- Anchors a robot's removable side hatch, which guards a wheel and switchgear, so that it opens only with a tool.
- Datum: top face of a fixed 4 mm plate, z = 0; back of the hatch's recessed pull, x = 0, inward negative; y = 0 at the hatch's middle.
- The plate ends at x = −7 and has M4 threads at x = −19, y = ±15.
- The pull's flat back rests against this part at x = 0. Two M4 screws come through 5.5 mm holes in it from outside at y = ±25, z = 16.5; nobody can hold a nut behind.
- Someone may haul on the pull with 150 N.
- The hatch's position varies by about half a millimetre.
- Room: 45 mm inward, 32 mm high, 90 mm long.
- Two per robot, 120 a year.

A simple angle does this: a foot on the plate and an upright leg behind the pull. I laser-cut it from 4 mm 304 and bend it once. The thickness is there for the leg's two M4 threads, nearly six turns each, because the hatch screws have no nuts.

Both legs are 29 mm. That takes the upright past the screws at 16.5 mm, and puts the foot's holes clear of the bend's inner radius. The bracket is 66 mm long, which leaves 8 mm beyond each hatch screw. It overhangs the plate by 7 mm to reach the pull.

The foot's holes are 5.5 mm for M4 screws. They let the bracket shift 0.75 mm any way on the plate. The fitted hatch hides these screws, so they are first only nipped. The hatch screws then draw the bracket flush against the pull, and the hatch comes off again while the foot is tightened. In height, the pull's own 5.5 mm holes give the same 0.75 mm.

A 150 N haul acts 14.5 mm above the foot's mid-thickness: 2,175 N·mm on 66 × 4² / 6 = 176 mm³ gives 12 MPa. The part is symmetrical, so one version serves both sides. It is tumbled and passivated.

The part in build123d (millimetres):

```python
"""Hatch bracket, drawn at its place in the robot: the brief's datum lies at x = 255, y = 0, z = 170."""

from functools import cache
from build123d import *

X = Vector(1, 0, 0)
Z = Vector(0, 0, 1)
BOTH = (1, -1)  # left then right, or rear then front
CLEAR = {3: 3.4, 4: 4.5, 5: 5.5, 6: 6.6, 8: 9.0}
HALF_W = 275
PULL_Z = 190
PULL_DEEP = 20
PULL_LIP = 7
PULL_SCREWS = [(s * 25, -PULL_LIP / 2) for s in BOTH]
HATCH_BRACKET_W, HATCH_BRACKET_LEG = 66, 29
HATCH_BRACKET_SCREWS = [(236, s * 15) for s in BOTH]
PLATE_T = 4
MID_Z = 166
MID_TOP = MID_Z + PLATE_T


def toward(at, way, x=None):
    """A place at a point, with its z along the way."""
    return Plane(origin=at, x_dir=x, z_dir=way).location


def bosses(spots, way, d, length, mode=Mode.ADD):
    with Locations(*[toward(Vector(spot), way) for spot in spots]):
        Cylinder(d / 2, length, align=(Align.CENTER, Align.CENTER, Align.MIN), mode=mode)


def holes(spots, way, d, depth):
    bosses(spots, way, d, depth, Mode.SUBTRACT)


def folded(plane, line, t, r=None):
    """The section of a sheet that lies on the left of a square-cornered line, bent with inner radius r (one thickness if left out)."""
    r, points = r or t, [Vector(point) for point in line]
    lefts = [Z.cross((b - a).normalized()) for a, b in zip(points, points[1:])]
    others = [points[0] + lefts[0] * t, *[p + (a + b) * t for p, a, b in zip(points[1:], lefts, lefts[1:])], points[-1] + lefts[-1] * t]
    with BuildSketch(plane) as section:
        Polygon(*points, *reversed(others), align=None)
        for point, other, a, b in zip(points[1:], others[1:], lefts, lefts[1:]):
            inner, outer = (other, point) if a.cross(b).Z > 0 else (point, other)
            fillet(section.vertices().sort_by_distance(inner)[0], r)
            fillet(section.vertices().sort_by_distance(outer)[0], r + t)
    return section.sketch


@cache
def make_hatch_bracket():
    face = HALF_W - PULL_DEEP
    with BuildPart() as part:
        extrude(folded(Plane.XZ, [(face - HATCH_BRACKET_LEG, MID_TOP), (face, MID_TOP), (face, MID_TOP + HATCH_BRACKET_LEG)], PLATE_T), HATCH_BRACKET_W / 2, both=True)
        holes([(x, y, MID_TOP) for x, y in HATCH_BRACKET_SCREWS], Z, CLEAR[5], PLATE_T)
        holes([(face, u, PULL_Z + v) for u, v in PULL_SCREWS], -X, 4, PLATE_T)
    return part.part


result = make_hatch_bracket()
```
